- Job: a stop between the two centre plates of a racing quadcopter frame. The inner ends of two arms bear on it when a motor is knocked sideways.
- Plates: each 2 mm thick, with 5 mm arms clamped between them. Facing slots in both plates are 2.2 mm wide and 10.2 mm long, with 0.65 mm corner radii.
- Arms: their flat ends lie 1 mm from the slots' centre plane. They reach from the frame's centre line to 6 mm on either side of it.
- Load: about 300 N from one arm, square to the slots' length.
- The plates must close on the arms, whose sheet varies a little in thickness.
- It drops into the lower plate by hand, and the upper plate is lowered over it.
- 600 a year, from a sheet-routing shop.

The stop has to pass 300 N into both plates without holding them apart. I rout it from 2 mm phenolic laminate and stand it on edge, so its faces lie 1 mm either side of the slots' centre plane, where the arms end.

The body is 13 mm long, which covers both arm ends. It is 4.7 mm high, 0.3 mm less than the arms, so the plates always clamp the arms first. A tenon 9 mm long enters each plate. The two share the load over 2 x 9 x 2 = 36 mm², about 8 MPa in shear. In a 10.2 mm slot each tenon has 0.6 mm free at either end, which keeps it off the slot's round corners.

A round cutter can't leave a sharp inside corner, so a 1.4 mm relief on either side of each tenon's foot lets the shoulders sit flat. The tenons stop short of the plates' outer faces.

CAD program (CadQuery, mm):

```python
"""Arm key."""

import cadquery as cq

ARM_T = 5
PLATE_T = 2
KEY_L = 13
KEY_TENON_L, KEY_TENON_H = 9, 1.7
KEY_RELIEF_D, KEY_CORNER_R = 1.4, 0.4
KEY_PLAY = 0.3  # lower than the thinnest arm, so that the plates close on the arms

body_h = ARM_T - KEY_PLAY
key_h = ARM_T + 2 * KEY_TENON_H

# One quarter of the key, mirrored about both axes
key = (
    cq.Workplane("XY")
    .lineTo(KEY_L / 2, 0)
    .lineTo(KEY_L / 2, body_h / 2 - KEY_CORNER_R)
    .tangentArcPoint((-KEY_CORNER_R, KEY_CORNER_R))
    .lineTo(KEY_TENON_L / 2 + KEY_RELIEF_D, body_h / 2)
    .threePointArc(
        ((KEY_TENON_L + KEY_RELIEF_D) / 2, (body_h - KEY_RELIEF_D) / 2),
        (KEY_TENON_L / 2, body_h / 2),
    )
    .lineTo(KEY_TENON_L / 2, key_h / 2 - KEY_CORNER_R)
    .tangentArcPoint((-KEY_CORNER_R, KEY_CORNER_R))
    .lineTo(0, key_h / 2)
    .close()
    .extrude(PLATE_T)
    .mirror("YZ", union=True)
    .mirror("XZ", union=True)
)

result = key
```
